Two halves of a basket floor meet at five pairs of 12 mm tubes with 9.6 mm bores, and the owner pushes them together by hand. Design the hidden piece that joins one pair. It is welded for good to the first tube and slides into the second.

The tubes' square ends stand 4 mm apart when assembled, and 1 mm of that must stay free so that weld scatter doesn't hold the halves open. All five joints go home at once, so each has to find its bore easily. The sliding faces are powder coated, which uses about 0.3 mm of the clearance on diameter; some play must remain.

The joint carries 9.9 N m of bending, bumps included, with no screw. Rain can get in. 100,000 a year.

Bending decides the section. An 8.9 mm neck leaves 0.7 mm in the bore, about 0.4 once coated. Made solid, it has a modulus of 69 mm³ and sees 143 MPa at 9.9 N m.

I make it as one cold-headed pin in C10C, which suits the quantity and welds readily. The neck is 40 mm long, so 39 mm sits in the second tube and the play allows little tilt. Its first 6 mm taper to 0.8 of the diameter, to find the bore while four others are being lined up.

A 3 mm collar, 12 mm across like the tubes, fills the gap but for the free 1 mm and gives the weld a full ring to join. It has a 0.7 mm chamfer on the neck side. Behind it a 9.5 mm stub, 12 mm long, fits the first tube closely and keeps the pin straight during welding.

The part in CadQuery (millimetres):

```python
"""Rib spigot."""

import cadquery as cq

NECK_L, COLLAR_L, STUB_L = 40, 3, 12  # a spigot's neck plugs in; its stub lies in its own tube, which is welded all round to its collar
PLAY, STUB_PLAY = 0.7, 0.1  # the powder on neck and bore leaves 0.4 of the play
NOSE_L = 6
NOSE_TAPER = 0.8
COLLAR_LEAD = 0.7  # the chamfer on the collar's neck side
RIB_D = 12
RIB_WALL = 1.2


def spigot_outline(d, wall):
    """For a tube of this size, as (x, radius): nose, neck, collar and stub."""
    neck, stub = ((d - 2 * wall - play) / 2 for play in (PLAY, STUB_PLAY))
    return [(-NECK_L, NOSE_TAPER * neck), (NOSE_L - NECK_L, neck), (0, neck), (0, d / 2 - COLLAR_LEAD), (COLLAR_LEAD, d / 2),
            (COLLAR_L, d / 2), (COLLAR_L, stub), (COLLAR_L + STUB_L, stub)]


outline = spigot_outline(RIB_D, RIB_WALL)
bore = [(COLLAR_L + STUB_L, 0), (-NECK_L, 0)]

piece = (
    cq.Workplane("XY")
    .polyline(outline + bore)
    .close()
    .revolve(360, (0, 0, 0), (1, 0, 0))
)

result = piece
```
